This slider carries the tool on a gantry's vertical axis: 15 kg, centre of gravity 80 mm ahead of the tool face, 500 mm/s. x is from the centreline, y down from the slider's middle, z forward from the axis's back.

- Four guide blocks, 27 wide, front faces z 27, centres x ±29, y −26 and 20; M3 threads 20 × 15 apart.
- Ball nut: axis z 34, body 28 × 47, flange on y 45, holes for M5 on a 38 circle every 45° except front and back.
- Base walls: from x ±48, up to z 45. Fixed cover: x ±39.5, z 57 to 66, its screw heads to 67.7.
- Tool at z 70: M5 at x ±49, y ±23, ±36; 5 mm dowels at y 0.
- Sensor flag on x −42.8: M3 at y −13 and 7, z 33.
- Bumpers, 12 across, strike both ends (y ±45) at x ±36, z 38.

We need 200 a year.

The tool sits in front of a cover that doesn't move, so the slider has to reach round it. That gives a constant section with two wings: extruded 6063-T6, sawn to 90 mm, milled where it matters, anodised.

The wings are 12 mm wide and start at x ±43, 3.5 mm outside the cover. They clear the base walls by 1.5 mm, and their faces are milled to z 70. The middle stops at z 55, 2 mm under the cover.

The block seats are milled in line with the nut bore. On one side the blocks lie against a milled edge; on the other there is 0.5 mm of room. The nut's bore is 28.4 mm, so the nut can be centred on its screw. Only the four holes at 0, 45, 135 and 180° are tapped: the rear two would break out of the narrow belly.

M3 screws go in from the front, sunk 6 mm. The bumpers meet solid metal beside the nut.

The part in CadQuery (millimetres):

```python
"""Z carriage."""

import math
import cadquery as cq

LEAD_IN = 0.5
STOCK = 0.5  # left on the extrusions where they are milled
seat, shelf, body, belly, carriage = 14, 55, 42.8, 15, 90
wing_in, wing_out, wing_under, wing_top = 43, 55, 46.5, 70
axis, rail_x, block_y = 34, 29, (-26, 20)
flag_y, flag_z = -3, 33
nut_screws = (0, 45, 135, 180)
rail_screw = 3  # size 12 miniature rail
block_half, block_top, block_holes, block_sunk = 13.5, 13, (10, 7.5), 6
BELLY_DEEP, CORE_HOLE = 21.5, 22  # extruded in the carriages
TOOL_SCREWS = (23, 36)  # along a wing, each way from its middle
NUT_D = 28
NUT_BODY = 47
NUT_CIRCLE = 38
NUT_SEAT = NUT_D + 0.4  # in the carriage: the nut is centred on its screw, which takes up the guide blocks' height and width
FLAG_SCREWS = 10
BOTH = (-1, 1)
PITCH = {3: 0.5, 5: 0.8}
TAP_DRILL = {3: 2.5, 5: 4.2}
CLEARANCE = {3: 3.4}
COUNTERBORE = {3: 6}
RUN_OUT, REAM_STOCK = 3, 0.2  # pitches drilled past a blind thread; what a reamer takes
PRESS = -0.02


def each_way(values, middle=0):
    return sorted(middle + k * v for v in values for k in BOTH)


end, bore = carriage / 2, NUT_SEAT / 2
keel, seat_top = axis - BELLY_DEEP, seat + block_top
wing_x = (wing_in + wing_out) / 2

# The extrusion, with stock on the block seats
half = [
    (belly + STOCK * 2, keel),
    (belly + STOCK * 2, seat_top - STOCK),
    (body, seat_top - STOCK),
    (body, wing_under),
    (wing_out, wing_under),
    (wing_out, wing_top),
    (wing_in, wing_top),
    (wing_in, shelf),
]
part = (
    cq.Workplane("XZ")
    .polyline(half + [(-x, z) for x, z in reversed(half)])
    .close()
    .extrude(end, both=True)
)
part = part.edges("|Y and <Z").fillet(1)
part = part.edges("|Y").filter(lambda e: abs(e.Center().z - wing_under) < 0.01).fillet(0.5)
part = part.edges("|Y").filter(lambda e: abs(e.Center().z - shelf) < 0.01).fillet(0.6)

# From and to across each seat: the blocks of the master rail lie against the belly
far = body + 1
for start, stop in [(rail_x - block_half, far), (-far, -belly)]:
    part = part.cut(
        cq.Workplane("XY")
        .box(stop - start, carriage, seat_top, centered=(False, True, False))
        .translate((start, 0, 0))
    )

# Core hole and nut seat
part = part.cut(
    cq.Workplane("XY", origin=(0, 0, axis))
    .polyline([
        (0, -end),
        (CORE_HOLE / 2, -end),
        (CORE_HOLE / 2, end - NUT_BODY - 1),
        (bore, end - NUT_BODY - 1),
        (bore, end - LEAD_IN),
        (bore + LEAD_IN, end),
        (0, end),
    ])
    .close()
    .revolve(360, (0, 0, 0), (0, 1, 0))
)

# Block screws
xs = each_way(each_way(block_holes[:1], rail_x))
ys = [y for middle in block_y for y in each_way(block_holes[1:], middle)]
part = (
    part.copyWorkplane(cq.Workplane("XY", origin=(0, 0, shelf)))
    .pushPoints([(x, y) for x in xs for y in ys])
    .cboreHole(CLEARANCE[rail_screw], COUNTERBORE[rail_screw], block_sunk)
)

# Wing pins
part = (
    part.copyWorkplane(cq.Workplane("XY", origin=(0, 0, wing_top)))
    .pushPoints([(x, 0) for x in each_way([wing_x])])
    .cboreHole(5 - REAM_STOCK, 5 + PRESS, 8, 8 + 1)
)
part = part.faces(">Z").edges("%CIRCLE").chamfer(0.3)

# Wing screws
part = (
    part.copyWorkplane(cq.Workplane("XY", origin=(0, 0, wing_top)))
    .pushPoints([(x, y) for x in each_way([wing_x]) for y in each_way(TOOL_SCREWS)])
    .cboreHole(TAP_DRILL[5], 5, 10, 10 + RUN_OUT * PITCH[5])
)

# Nut screws
angles = [math.radians(a) for a in nut_screws]
part = (
    part.copyWorkplane(cq.Workplane("ZX", origin=(0, end, axis)))
    .pushPoints([(NUT_CIRCLE / 2 * math.sin(a), NUT_CIRCLE / 2 * math.cos(a)) for a in angles])
    .cboreHole(TAP_DRILL[5], 5, 11.5, 11.5 + RUN_OUT * PITCH[5])
)

# Flag screws
part = (
    part.copyWorkplane(cq.Workplane("ZY", origin=(-body, flag_y, flag_z)))
    .pushPoints([(0, y) for y in each_way([FLAG_SCREWS])])
    .cboreHole(TAP_DRILL[3], 3, 5, 5 + RUN_OUT * PITCH[3])
)

result = part
```
